This slide presses a syringe's plunger with 133 N on a bench pump, and 1,000 are needed a year. Taking the lead screw's axis as datum, the deck lies 11.4 mm below, two 7.92 mm guide rods run 28.5 mm to front and rear in bronze bushes 11 mm outside and 4 mm long, and the largest plunger's centre is 32.1 mm above; the 158.9 mm free along the rods must also take that plunger's 107 mm stroke, its stub and the barrel's flange. The 9.5 mm screw drives the slide through a round half nut of 15.96 mm, which lies crosswise on the same level, lets the front rod through an 8.6 mm slot, ends 10 mm behind the axis, is pressed 2 mm rearward by a front button to release, and is returned by a 12 mm spring that is 11.5 mm long when fitted.

The plunger pushes well above the screw, so the slide must resist tilting: 133 × 32.1 = 4,270 N mm. I make it 25.4 mm thick, with a bush at each end of both rod bores. They sit 21.4 mm apart and carry 4,270 / 21.4 / 2 = 100 N each. A thicker slide would lower that but take stroke; this one leaves 133.5 mm open.

It is milled from 6061-T6 bar and anodised. The face reaches 36.5 mm above the screw, 4.4 mm past the centre of the largest plunger. The underside clears the deck by 1.6 mm.

The half nut slides in a 16 mm cross bore from the front. This ends 12 mm behind the screw's axis in a shoulder, which stops the nut after its 2 mm. A 12.5 mm bore goes on to 21.5 mm and seats the spring, with 1.5 mm of wall left before the rear bush's bore. The screw passes through an 11 mm hole without touching.

CAD program (build123d, mm):

```python
"""Pusher. x points to the front and z up; the screw's axis runs along y at z = 11, and the deck lies at z = -0.4."""

from build123d import *

AXIS_H = 11
ROD_X = 28.5
BLOCK_R = 3
SPARE_DEPTH = 8
PUSHER_SPARE = (3, 37.5)
PUSHER_T = 25.4
PUSHER_W = 75
PUSHER_TOP_W = 71
PUSHER_GAP, PUSHER_STEP, PUSHER_H, STEP_R = 1.2, 32, 47.5, 1
BUSH_OD = 11
SCREW_CLEAR = 11
BUTTON_D = 16
NUT_TAIL = 10
RELEASE = 2
SPRING_SEAT_D, SPRING_SEAT_X = 12.5, 21.5
ALONG_X = Rot(0, 90, 0)


def outline(corners):
    """An upright face through corners (x, z) or (x, z, radius)."""
    with BuildSketch(Plane.XZ) as face:
        with BuildLine():
            Polyline(*[c[:2] for c in corners], close=True)
        make_face()
        for x, z, r in (c for c in corners if len(c) == 3):
            fillet(face.vertices().sort_by_distance((x, z, 0))[0], r)
    return face.sketch


def mirrored(half):
    """A whole outline from its right half, which runs upward."""
    return half + [(-x, *rest) for x, *rest in reversed(half) if x]


def turned(corners):
    """A solid of revolution about z through corners (radius, z)."""
    with BuildPart() as part:
        revolve(outline(corners), Axis.Z)
    return part.part


def drilled(d, depth, thread=0, tapped=0):
    """The room of a blind hole down from z = 0, with the drill's point and a tapped mouth."""
    mouth = [(thread / 2, 0), (thread / 2, -tapped), (d / 2, -tapped)] if thread else [(d / 2, 0)]
    return turned([(0, 0), *mouth, (d / 2, -depth), (0, -depth - 0.3 * d)])


PUSHER_OUTLINE = mirrored([(PUSHER_W / 2, PUSHER_GAP), (PUSHER_W / 2, PUSHER_STEP, STEP_R), (PUSHER_TOP_W / 2, PUSHER_STEP), (PUSHER_TOP_W / 2, PUSHER_H, BLOCK_R)])

with BuildPart() as pusher:
    extrude(outline(PUSHER_OUTLINE), PUSHER_T / 2, both=True)
    with BuildSketch(Plane.XZ), Locations((0, AXIS_H)):
        Circle(SCREW_CLEAR / 2)
        with GridLocations(2 * ROD_X, 0, 2, 1):
            Circle(BUSH_OD / 2)
    extrude(amount=PUSHER_T, both=True, mode=Mode.SUBTRACT)
    with Locations(Pos(PUSHER_W / 2, 0, AXIS_H) * ALONG_X):
        CounterBoreHole(SPRING_SEAT_D / 2, BUTTON_D / 2, PUSHER_W / 2 + NUT_TAIL + RELEASE, PUSHER_W / 2 + SPRING_SEAT_X)
    with Locations(Pos(PUSHER_TOP_W / 2, *PUSHER_SPARE) * ALONG_X):
        add(drilled(3.3, SPARE_DEPTH + 2, 4, SPARE_DEPTH), mode=Mode.SUBTRACT)

result = pusher.part
```
